A rotary solenoid of 0.02 N m swings a small flag out of a laser beam 7 mm wide, a spring returns it, and this bracket holds the solenoid on the optical bench, which lies 67 mm below the beam's axis. The solenoid's shaft runs parallel to the beam, 35 mm under it; its body is 26 mm across and 20 mm long, with two M3 threads 18 mm apart on a level line through the shaft. Two M4 threads in the bench, 40 mm apart across the beam and 14 mm behind the bracket's front face, are available, stray light must not be reflected, and 200 are made a year.

The torque is tiny, so the bracket only has to hold position. One bend in 2 mm steel sheet does that: an upright plate 48 mm high and a foot 22 mm long, both 54 mm wide.

The upright ends 19 mm below the beam's axis, which leaves 15.5 mm to the beam's edge. It has an 8 mm hole for the shaft and two 3.4 mm holes for the solenoid's screws.

The foot turns back under the solenoid, so bracket and solenoid share one stretch of bench. Its two screws still go in from above: they sit 20 mm off the centre line, and the body reaches only 13 mm. A black coating keeps stray light down.

CAD program (CadQuery, mm):

```python
"""Shutter bracket."""

import cadquery as cq


def pair(dx, dy, x=0, y=0):
    """Two points, (dx, dy) apart, about (x, y)."""
    return [(x - dx / 2, y - dy / 2), (x + dx / 2, y + dy / 2)]


CLEAR = {2.5: 2.9, 3: 3.4, 4: 4.5, 5: 5.5, 6: 6.6, 8: 9, 10: 11, 12: 13.5}  # ISO 273 medium
SHEET = 2
PLATE = 12
COLUMN_TOP = 863
SEAT_H = 16
SWIVEL_BEARING = (55, 120, 15)
HUB_T = 3
MOUNT_Z = COLUMN_TOP + SEAT_H + SWIVEL_BEARING[2] + HUB_T
RAIL_SEAT_Z = PLATE - 1
CARRIAGE_TOP = 24
BEAM_Z = 1010
BENCH_UNDER = MOUNT_Z + RAIL_SEAT_Z + CARRIAGE_TOP - BEAM_Z
BENCH_T = 11
BENCH_TOP = BENCH_UNDER + BENCH_T
SHUTTER_X = -194
SHUTTER_Z = -35
SHUTTER_FOOT = 40
SOLENOID_HOLES = pair(18, 0)
SHUTTER_HOLES = pair(0, SHUTTER_FOOT, SHUTTER_X + 14)

# The bent sheet
bracket = (
    cq.Workplane("XZ")
    .polyline([
        (0, SHUTTER_Z + 16),
        (0, BENCH_TOP),
        (22, BENCH_TOP),
        (22, BENCH_TOP + SHEET),
        (SHEET, BENCH_TOP + SHEET),
        (SHEET, SHUTTER_Z + 16),
    ])
    .close()
    .extrude(SHUTTER_FOOT / 2 + 7, both=True)
)
bracket = (
    bracket.edges("|Y")
    .edges(cq.selectors.NearestToPointSelector((0, 0, BENCH_TOP)))
    .fillet(2 * SHEET)
)
bracket = (
    bracket.edges("|Y")
    .edges(cq.selectors.NearestToPointSelector((SHEET, 0, BENCH_TOP + SHEET)))
    .fillet(SHEET)
)

# Solenoid nose and screws
bracket = (
    bracket.copyWorkplane(cq.Workplane("YZ", origin=(0, 0, SHUTTER_Z)))
    .pushPoints([(0, 0)])
    .circle(8 / 2)
    .pushPoints(SOLENOID_HOLES)
    .circle(CLEAR[3] / 2)
    .cutBlind(SHEET)
)

# Foot screws
bracket = (
    bracket.copyWorkplane(cq.Workplane("XY", origin=(-SHUTTER_X, 0, BENCH_TOP)))
    .pushPoints(SHUTTER_HOLES)
    .circle(CLEAR[4] / 2)
    .cutBlind(SHEET)
)

result = bracket
```
